Behind a robot's elbow the spindle's hose runs in a loop. A leg carries the loop and swings to give up hose when the wrist turns. Design the leg's arm.

Polar positions are from the pivot, with 0° along the leg.
- Pivot: a 20 mm shoulder screw that turns in bushes on the robot. Its M16 end passes through the leg into the first hose holder and clamps the leg.
- Second hose holder: an M16 screw, 395 mm from the pivot at 0°.
- Swing: 56°. A fixed pin, 15.9 mm thick at radius 44, ends it both ways. Seen from the leg, the pin stands at 153° at rest and at 97° when fully swung.
- Return spring: it hooks on an M8 post at radius 50, −92°, and draws the leg back with 5 N m at rest and 10 N m when fully swung.
- Indoors, dusty. 100 a year.

Everything lies in one plane, so the leg is a flat plate: S235, 7.94 mm thick, laser cut and painted. It needs no bend or weld.

Around the pivot it is a disc of 62 mm radius. That gives room for an arc slot that takes the stop pin inside the leg, where no hose or cable can get between pin and stop. The slot is 17 mm wide on a 44 mm radius. It is shortened by the pin's play at both ends, so the swing is a true 56°. A rim of 9.5 mm is left outside it. At rest the spring presses the pin with 5 N m / 0.044 m = 110 N. When fully swung it pulls the leg off the pin, and the hose presses instead: each 100 N across the leg's tip gives up to 100 N × 395 / 44 = 900 N. The pin meets the slot's end, not the rim, and there the plate is solid behind it: 900 N / (15.9 mm × 7.94 mm) = 7 MPa, which it bears easily.

From the disc a strip 42 mm wide runs out to the second holder. Its corners at the disc have 30 mm radii, as a hose might rub there.

Both holder holes are 16.5 mm for M16. The spring post's hole is tapped M8, so it needs no nut behind.

CAD program (FreeCAD, mm):

```python
"""Hose leg. Lies along x from its pivot."""

import math
import FreeCAD as App
import Part
from FreeCAD import Vector


def polar(radius, angle):
    return Vector(radius * math.cos(math.radians(angle)), radius * math.sin(math.radians(angle)), 0)


LEG = dict(slope=-33, l=395, t=7.94, half=21, head=62, swing=56)  # its clamp stands on the pivot, and its guide at the tip, turned so far
LEG_STOP = dict(d=15.875, r=44, angle=120, slot=17)  # a pin in an arc slot ends the swing both ways
LEG_SPRING = dict(lever=50, angle=-125, post=8)  # swings the leg back with 5 to 10 N m


def arc(start, middle, end):
    return Part.Arc(start, middle, end).toShape()


def plate(edges):
    return Part.Face(Part.Wire(edges)).extrude(Vector(0, 0, LEG["t"]))


def drill(point, diameter):
    return Part.makeCylinder(diameter / 2, LEG["t"], point)


length, half, head = LEG["l"], LEG["half"], LEG["head"]
neck, rest = math.sqrt(head**2 - half**2), LEG_STOP["angle"] - LEG["slope"]
play = math.degrees((LEG_STOP["slot"] - LEG_STOP["d"]) / 2 / LEG_STOP["r"])

# round head and straight leg with a round tip
leg = plate([
    arc(Vector(neck, half, 0), Vector(-head, 0, 0), Vector(neck, -half, 0)),
    Part.makeLine(Vector(neck, -half, 0), Vector(length, -half, 0)),
    arc(Vector(length, -half, 0), Vector(length + half, 0, 0), Vector(length, half, 0)),
    Part.makeLine(Vector(length, half, 0), Vector(neck, half, 0)),
])
leg = leg.makeFillet(30, [e for e in leg.Edges if abs(e.CenterOfMass.x - neck) < 1])

# arc slot for the stop pin
r, w = LEG_STOP["r"], LEG_STOP["slot"] / 2
first, middle, last = [rest - a for a in (play, LEG["swing"] / 2, LEG["swing"] - play)]
slot = plate([
    arc(polar(r + w, first), polar(r + w, middle), polar(r + w, last)),
    arc(polar(r + w, last), polar(r, last) + polar(w, last - 90), polar(r - w, last)),
    arc(polar(r - w, last), polar(r - w, middle), polar(r - w, first)),
    arc(polar(r - w, first), polar(r, first) + polar(w, first + 90), polar(r + w, first)),
])

leg = leg.cut([
    slot,
    drill(Vector(0, 0, 0), 16.5),
    drill(Vector(length, 0, 0), 16.5),
    drill(polar(LEG_SPRING["lever"], LEG_SPRING["angle"] - LEG["slope"]), LEG_SPRING["post"]),
])

result = leg
Part.show(result)
```
